Cold air enters a laboratory refrigerator's chamber through the ceiling, close to the slots that draw it out again, and this part must lead it down the back wall and release it below the top shelf, whose deck is usually 298 mm below the ceiling. With the datum where ceiling and back wall meet at mid-width, the inlet is 257 × 57 mm, centred 36 mm forward, and the outlet slots, with 81 cm² open, begin 247 mm forward. M4 threads are in the ceiling 92 mm forward, at x = 0 and ±215 mm; M6 bushes stand 21.2 mm out from the back wall at x = ±234, 480 mm down. Two push-in holders for a temperature probe need 5 mm holes at x = −231 and −198, 44 mm down. Shelf rails end 28 mm and shelves 38 mm from the back wall, and the side walls are at x = ±266.5. It is wiped with 70% ethanol and rinsed, and 2,000 are needed a year.

Left alone, much of the cold air would turn straight back into the outlet slots or fall on the top shelf. The baffle makes a shallow duct on the back wall that ends 502 mm below the ceiling, under the top shelf.

It is 0.8 mm 304 stainless, which stands ethanol and water, laser cut, folded, welded and polished. The front is 487 mm wide, and side flanges reach back to the wall. The passage behind it is 485 × 21.2 mm, or 103 cm², more than the 81 cm² of the outlet slots. Its face is 22 mm from the wall, 6 mm behind the rails' ends.

At the top a hood slopes forward and meets the ceiling 80 mm from the back wall. The whole inlet opens behind the hood. Left open, the hood's two ends would together have 33 cm², against the passage's 103 cm², so about a quarter of the open area would release cold air above the top shelf instead of below it. Each end is therefore closed by a welded cheek of 0.8 mm 304, 79 × 36 mm and cut to the hood's slope. Its back edge stands 1 mm off the wall, clear of the ceiling sheet's 0.6 mm flange there, and 3 mm is cut off its upper back corner to clear the 2 mm radius where ceiling and back wall meet. The gaps round both cheeks come to less than 2 cm². A flat lip carries on to 102 mm and takes the three ceiling screws. Two M6 screws hold the lower end against the bushes, which keep the duct's depth.

The model, in OpenSCAD:

```openscad
// Baffle. x runs across, y toward the back wall and z up; the datum where
// ceiling and back wall meet at mid-width is at [0, 712, 1772].

$fn = 96;

BASE = 145;
ROOF = 1855;
BEND = 1;  // inside radius
OPEN_H = 1544;
ROOM = 712;
MID = (BASE + ROOF) / 2;
CEILING = MID + OPEN_H / 2;
CLEAR = 5;
M6_CLEAR = 6.6;
BAFFLE_W = 487;
BAFFLE_Y = 690;
BAFFLE_Z = [1270, 1741];
BAFFLE_T = 0.8;
PROBE_Z = 1728;
PROBE_CLIPS = [-231, -198];
SIDES = [-1, 1];
BAFFLE_SCREWS = [for (s = SIDES) [s * 234, BAFFLE_Y, 1292]];
CLIPS = [for (x = PROBE_CLIPS) [x, BAFFLE_Y, PROBE_Z]];
SCREWS = [for (x = [-215, 0, 215]) [x, 620, CEILING - BAFFLE_T]];

function unit(v) = v / norm(v);
function left(v) = [-v.y, v.x] / norm(v);

// Arc that rounds corner b to radius r, shifted by d to the left of the path.
function bend(a, b, c, r, d) =
    let (
        u = b - a,
        v = c - b,
        s = sign(cross(u, v)),
        turn = acos(unit(u) * unit(v)),
        start = atan2(u.y, u.x),
        centre = b - unit(u) * r * tan(turn / 2) + s * r * left(u),
        steps = $fn / 4
    )
    [for (i = [0 : steps])
        let (h = start + s * turn * i / steps)
        centre + (s * r - d) * [sin(h), -cos(h)]];

// One face of the folded sheet, at d to the left of its middle line.
function face(middle, r, d) =
    let (n = len(middle) - 1)
    concat(
        [middle[0] + d * left(middle[1] - middle[0])],
        [for (i = [1 : n - 1])
            each bend(middle[i - 1], middle[i], middle[i + 1], r, d)],
        [middle[n] + d * left(middle[n] - middle[n - 1])]
    );

// Cross-section of a folded sheet along its middle line.
module section(middle, t, r) {
    right_face = face(middle, r + t / 2, -t / 2);
    polygon(concat(
        face(middle, r + t / 2, t / 2),
        [for (i = [len(right_face) - 1 : -1 : 0]) right_face[i]]
    ));
}

module holes(places, d, turn = [0, 0, 0], reach = 12) {
    for (p = places)
        translate(p) rotate(turn) cylinder(d = d, h = 2 * reach, center = true);
}

x = BAFFLE_W / 2 - BAFFLE_T / 2;
y = BAFFLE_Y + BAFFLE_T / 2;
z = CEILING - BAFFLE_T / 2;

difference() {
    union() {
        // the sheet and its side flanges
        translate([0, 0, BAFFLE_Z[0]])
            linear_extrude(BAFFLE_Z[1] - 5 - BAFFLE_Z[0])
                section([[-x, ROOM], [-x, y], [x, y], [x, ROOM]], BAFFLE_T, BEND);

        // the hood under the cold air's inlet
        rotate([90, 0, 90])
            linear_extrude(2 * (BAFFLE_W / 2 - BEND - BAFFLE_T), center = true)
                section([[y, BAFFLE_Z[1] - 8], [y, BAFFLE_Z[1]], [632, z], [610, z]],
                        BAFFLE_T, BEND);

        // the welded cheeks that close the hood's ends, clear of the ceiling
        // sheet's flange and bend at the back wall
        for (s = SIDES)
            translate([s * (BAFFLE_W / 2 - BEND - 1.5 * BAFFLE_T), 0, 0])
                rotate([90, 0, 90])
                    linear_extrude(BAFFLE_T, center = true)
                        polygon([[632, z], [ROOM - 4, z], [ROOM - 1, z - 3],
                                 [ROOM - 1, BAFFLE_Z[1] - 5],
                                 [y, BAFFLE_Z[1] - 5], [y, BAFFLE_Z[1]]]);
    }
    holes(SCREWS, CLEAR);
    holes(BAFFLE_SCREWS, M6_CLEAR, [90, 0, 0]);
    holes(CLIPS, 5, [90, 0, 0]);
}
```
